Three crank posts, each on a 10 mm throw, carry one part round a circle without letting it turn. It bears the tray of a laboratory shaker. Datum: the part's own origin on its lower face, which circles 10 mm from the orbit centre; in mm.

- Post axes: (0,22) and (±85,−55), matching bored bearing seats below. Assembly can't adjust them.
- Each post's 608 bearing (22 outside) stands 1.5 proud of a 42 mm housing underneath, with three M4 threads on a 33 mm circle at 90°, 210° and 330°.
- A 14 mm shim and a circlip go onto each post from above.
- Tray standoffs, tapped M4, stand on top at (±55,±55).
- An earth strap meets it from below at (−30,−43), on an M3 screw, tied at (−49,−24).
- A fixed deck lies at z = 8; M4 heads are 3.1 high.
- Platform and load, 4.1 kg, pull 18 N sideways at 200 rpm.
- Keep the circling mass low; buffer may drip.
- 3,000 a year.

The posts run freely only if their centres match those below, so this plate locates the bearings itself. Each projecting outer ring enters a seat 1.5 mm deep, and all three seats are bored in one set-up. They are bored 22.03 mm, because 8 µm of zinc on the wall brings them to 22.014 mm, a close sliding fit.

The plate is 3 mm mild steel, laser-cut. Half its thickness remains above each seat as a lip round a 19 mm hole, through which the shim and circlip pass. With screw heads on top it reaches 3 + 3.1 = 6.1 mm, which leaves 1.9 mm under the deck.

The outline has arms to the bearings and standoffs only. That is about half the area and mass of a plain 214 × 149 mm rectangle. The earth screw has its own M3 thread, and two slots beside the strap take a cable tie, so the strap doesn't flex at its terminal.

The part in OpenSCAD (millimetres):

```openscad
// Moving plate.

$fn = 96;

eps = 0.01;

TIE_SPAN = 7;
CRANKS = [[0, 22], [-85, -55], [85, -55]];  // the posts' axes
SHOULDER_D = 19;
STRAP = [-30, -43];
STRAP_WAY = 135;
STRAP_LEAD = 27;
CUP_PCD = 33;
// the posts' bearings stand in the plate, in seats that are bored to the same centres as the bearing seats below; H7 when plated
REGISTER_D = 22.03;
REGISTER_H = 1.5;
PLATE_T = 3;
PLATE_R = 8;
PLATE_SIDE = [[22, 48], [60, 72], [72, 52], [32, 10], [72, -33], [107, -33], [107, -77], [52, -77], [10, -28]];
STANDOFF_PITCH = 110;
M4_CLEAR = 4.5;
STANDOFFS = [for (sy = [-1, 1], sx = [-1, 1]) [sx, sy] * STANDOFF_PITCH / 2];

function polar(r, angle) = [r * cos(angle), r * sin(angle)];

CUP_HOLES = [for (a = [90, 210, 330]) polar(CUP_PCD / 2, a)];
CUP_SCREWS = [for (c = CRANKS, h = CUP_HOLES) c + h];

// A rounded outline from the corners of its right side.
module symmetric(side, radius) {
    left = [for (i = [len(side) - 1 : -1 : 0]) [-side[i][0], side[i][1]]];
    offset(r = -radius) offset(delta = radius)
        offset(r = radius) offset(delta = -radius)
            polygon(concat(side, left));
}

module slot_overall(length, width) {
    hull()
        for (sx = [-1, 1])
            translate([sx * (length - width) / 2, 0])
                circle(d = width);
}

module plate_tie() {
    translate(STRAP) rotate(STRAP_WAY) translate([STRAP_LEAD, 0])
        children();
}

module plate_blank() {
    difference() {
        symmetric(PLATE_SIDE, PLATE_R);
        for (p = CRANKS)
            translate(p) circle(d = SHOULDER_D);
        for (p = concat(CUP_SCREWS, STANDOFFS))
            translate(p) circle(d = M4_CLEAR);
        plate_tie()
            for (sy = [-1, 1])
                translate([0, sy * TIE_SPAN / 2])
                    slot_overall(6, PLATE_T);
    }
}

module plate() {
    difference() {
        linear_extrude(PLATE_T) plate_blank();
        for (p = CRANKS)
            translate([p[0], p[1], -eps])
                cylinder(d = REGISTER_D, h = REGISTER_H + eps);
        translate([STRAP[0], STRAP[1], -eps])
            cylinder(r = 1.5, h = PLATE_T + 2 * eps);
    }
}

plate();
```
